- Door of a covered litter box: the cat pushes it in or out, and it falls shut by itself.
- Datum: centre of the pivot axis, which is level; mm.
- Pivot holes: 6.4 diameter, in bosses whose faces stand at ±82. The jambs can be sprung apart by 4 in all, once, for fitting.
- Doorway: crown 55 above the axis, sill 159 below. Half width 81 at 12 above and 87 at 8 below, widening to 98 at 91 below; from there 94, rounded to the sill.
- Inside, a ceiling 47 above the axis, from 57 to 131 behind it, stops the inward swing.
- Outside, the doorway's raised frame stands 6.6 in front of the axis at the axis's level and leans back by 9.5°; the flap must stop on it, not wedge between the jambs.
- Push at the foot: 1 N or less. Rest: within 5° of upright. Gaps: 5 or less wanted.
- Lets daylight through; washed by hand.
- Yearly need: 60,000.

Daylight and a hard, glossy surface point to smoked SAN, injection moulded in a polished tool that parts along the pins.

The panel reaches 51.5 mm above the axis and 155.5 mm below, so it clears crown and sill by 3 to 4 mm. Its weight, about 0.9 N, acts some 52 mm below the axis: 0.3 N at the foot holds it level. The paw's field is sunk 7 mm, which puts material behind the axis to balance the face in front, so the flap hangs close to upright.

The 6 mm pins end at ±86, 4 mm inside the bosses. The cheeks stand at ±81 and leave 1 mm of float each way, so with one pin pushed home the jambs need only 3 mm of spring for the other. Square shoulders under the pins meet the frame when the flap folds outward.

The half width is at most 88 mm, which leaves gaps of up to 10 mm low at the sides with the flap centred. That target is missed. To bring these gaps down to 5 mm, the doorway's half width must come in to 93 mm at 91 below the axis, in the hood and the tray alike: 93 - 88 = 5.

The model, in FreeCAD:

```python
"""Flap. The origin is the centre of the pivot axis: x runs along the axis, y up, z toward the outside."""

import math
import FreeCAD as App
import Part
from FreeCAD import Vector

PIVOT_D = 6
BOSS_X = 82
FLAP_TOP = (88, -88, 83.5, -8, 51.5)
FLAP_BOTTOM = (88, -88, 88, -95, -155.5)
FLAP_WALL, FLAP_DEPTH, FIELD_DEPTH, DOME_H = 2.5, 4.5, 7, 6
PIN_END, PIN_LEAD, CHEEK_X = 86, 0.6, BOSS_X - 1  # the pins' ends, from the middle; their lead-in; the cheeks, from the middle
SHOULDER_X, SHOULDER_Y, SHOULDER_T = 86, -12, 3.5  # under each pin: the flap's outward stop
BRACE = [(5, 3), (3, -5), (-5, -5), (SHOULDER_Y - 1, 0), (SHOULDER_Y - 1, 3)]  # the cheek's extension behind each pin
FIELD_AT, FIELD = -48, [(0, 84), (31, 82), (52, 62), (72, 36), (79, 0), (67, -36), (62, -64), (40, -82), (0, -77)]
TOES, TOE = [(22, -3, -5), (50, -43, -8)], (18, 28)  # x, height and lean; half axes
PAD_AT, PAD = -88, [(0, 39), (17, 30), (31, 8), (46, -10), (39, -26), (17, -25), (0, -21)]
BUTTON_AT, BUTTON_R = -63, 13


def rectangle(width, length, radius, at, z):
    """A rectangle round a point, with round corners if there is a radius."""
    x, y = width / 2 - radius, length / 2 - radius
    centres = [Vector(at[0] + dx, at[1] + dy, z) for dx, dy in ((x, y), (-x, y), (-x, -y), (x, -y))]
    if not radius:
        return Part.makePolygon([*centres, centres[0]])
    arcs = [
        Part.makeCircle(radius, centre, Vector(0, 0, 1), 90 * i, 90 * (i + 1))
        for i, centre in enumerate(centres)
    ]
    edges = []
    for arc, following in zip(arcs, arcs[1:] + arcs[:1]):
        edges += [arc, Part.makeLine(arc.Vertexes[-1].Point, following.Vertexes[0].Point)]
    return Part.Wire(edges)


def drafted(width, length, radius, narrow, wide, degrees, at=(0, 0)):
    """A block with round corners that has these sizes at height narrow and grows toward height wide."""
    height = abs(wide - narrow)
    growth = height * math.tan(math.radians(degrees))
    base = rectangle(width + 2 * growth, length + 2 * growth, radius + growth if radius else 0, at, wide)
    end = rectangle(width, length, radius, at, narrow)
    return Part.makeLoft([base, end], True, True)


def bow(sizes, inset=0):
    """Seven points, right to left, on the three arcs of a three-centred arch, or one upside down, on two leaning sides."""
    foot_x, low, spring_x, high, top = sizes
    foot, spring = Vector(foot_x - inset, low, 0), Vector(spring_x - inset, high, 0)
    crown = Vector(0, top - inset if top > low else top + inset, 0)
    corner = spring + (spring - foot) * ((crown.y - high) / (high - low))
    a, b, c = (crown - corner).Length, (spring - corner).Length, (spring - crown).Length
    haunch = (spring * a + crown * b + corner * c) * (1 / (a + b + c))

    # The middle of the arc that leaves the side smoothly and ends at the haunch
    side = (spring - foot).normalize()
    length = (haunch - spring).Length
    chord = (haunch - spring) * (1 / length)
    flank = spring + (side + chord) * (length / (2 * (1 + side.dot(chord))))

    half = [spring, flank, haunch]
    return [*half, crown, *[Vector(-p.x, p.y, 0) for p in reversed(half)]]


def flap_outline(z, inset):
    """The upper and the lower bow, joined at their feet."""
    foot_x, foot_y = FLAP_TOP[0] - inset, FLAP_TOP[1]
    right, left = Vector(foot_x, foot_y, z), Vector(-foot_x, foot_y, z)
    curves = []
    for start, points, end in (
        (right, bow(FLAP_TOP, inset), left),
        (left, bow(FLAP_BOTTOM, inset)[::-1], right),
    ):
        p = [point + Vector(0, 0, z) for point in points]
        curves += [
            Part.LineSegment(start, p[0]),
            Part.Arc(p[0], p[1], p[2]),
            Part.Arc(p[2], p[3], p[4]),
            Part.Arc(p[4], p[5], p[6]),
        ]
        if end is left:
            curves.append(Part.LineSegment(p[6], end))
        else:
            curves.append(Part.LineSegment(p[6], right))
    return Part.Wire([curve.toShape() for curve in curves])


def both_sides(shape):
    return shape.fuse(shape.mirror(Vector(0, 0, 0), Vector(1, 0, 0)))


def paw_outline(points):
    corners = [*points, *[(-x, y) for x, y in points[-2:0:-1]]]
    curve = Part.BSplineCurve()
    curve.interpolate([Vector(x, y, 0) for x, y in corners], PeriodicFlag=True)
    return Part.Wire([curve.toShape()])


def mound(outline, levels):
    """A loft through copies of an outline, each at a (height, scale)."""
    wires = [outline.scaled(size).translated(Vector(0, 0, z)) for z, size in levels]
    return Part.makeLoft(wires, True, False, False, 8)


def flap_form(depth):
    """All that lies behind the flap's face by this depth or more."""
    face = FLAP_DEPTH - depth
    field = face - FIELD_DEPTH
    swell = [(field - 0.5, 1), (field + 0.42 * DOME_H, 0.8), (field + 0.8 * DOME_H, 0.48), (field + DOME_H, 0.1)]
    toe = Part.Wire([Part.Ellipse(Vector(0, TOE[1], 0), Vector(-TOE[0], 0, 0), Vector(0, 0, 0)).toShape()])
    button = Part.Wire([Part.makeCircle(BUTTON_R - 0.7 * depth)])

    sections = ((-12, depth - 0.6), (face * 0.4, depth + 0.1), (face * 0.8, depth + 1.4), (face, 4 + depth / 2))
    form = Part.makeLoft([flap_outline(z, inset) for z, inset in sections], True, True)
    # The edge steps in to a flat cheek at each pivot boss
    form = form.cut(
        both_sides(drafted(20, 50, 0.5 + depth, -13, face + 1, 1, (CHEEK_X + 10.2 - depth, SHOULDER_Y + 25.2 - depth)))
    )
    form = form.cut(mound(paw_outline(FIELD), [(face + 0.5, 1), (field, 0.9)]).translated(Vector(0, FIELD_AT, 0)))
    for x, y, turn in TOES:
        for side in (-1, 1):
            form = form.fuse(
                mound(toe, swell)
                .rotated(Vector(0, 0, 0), Vector(0, 0, 1), side * turn)
                .translated(Vector(side * x, y, 0))
            )
    form = form.fuse(mound(paw_outline(PAD), swell).translated(Vector(0, PAD_AT, 0)))
    dome = [(field - 1, 1), (field + 4, 0.85), (field + DOME_H + 0.5, 0.5), (field + DOME_H + 1.3, 0.1)]
    return form.fuse(mound(button, dome).translated(Vector(0, BUTTON_AT, 0)))


def behind_flap_edge():
    """All that lies behind the pivot axis, round the sunk field."""
    return Part.makeBox(300, 400, 60, Vector(-150, -250, -60)).cut(
        mound(paw_outline(FIELD), [(-61, 0.9), (1, 1.01)]).translated(Vector(0, FIELD_AT, 0))
    )


def pivot_pin():
    """A pin with a lead-in, the brace behind it, and the square shoulder that meets the front of the door's frame."""
    along = Vector(1, 0, 0)
    lead_x = PIN_END - PIN_LEAD
    pin = Part.makeCylinder(PIVOT_D / 2, lead_x - CHEEK_X + 1, Vector(CHEEK_X - 1, 0, 0), along)
    lead = Part.makeCone(PIVOT_D / 2, PIVOT_D / 2 - PIN_LEAD, PIN_LEAD, Vector(lead_x, 0, 0), along)
    brace = (
        Part.Face(Part.makePolygon([Vector(0, y, z) for y, z in [*BRACE, BRACE[0]]]))
        .extrude(Vector(PIN_END, 0, 0))
        .common(drafted(FLAP_WALL - 0.2, 60, 0, -6, FLAP_DEPTH, 1, (CHEEK_X - 1.5, 0)))
    )
    shoulder = drafted(8, SHOULDER_T, 0.5, FLAP_DEPTH, 0, 2, (SHOULDER_X - 4, SHOULDER_Y - SHOULDER_T / 2))
    return pin.fuse(lead).fuse(brace).fuse(shoulder)


result = (
    flap_form(0)
    .cut(flap_form(FLAP_WALL))
    .cut(behind_flap_edge())
    .fuse(both_sides(pivot_pin()))
    .removeSplitter()
)
Part.show(result)
```
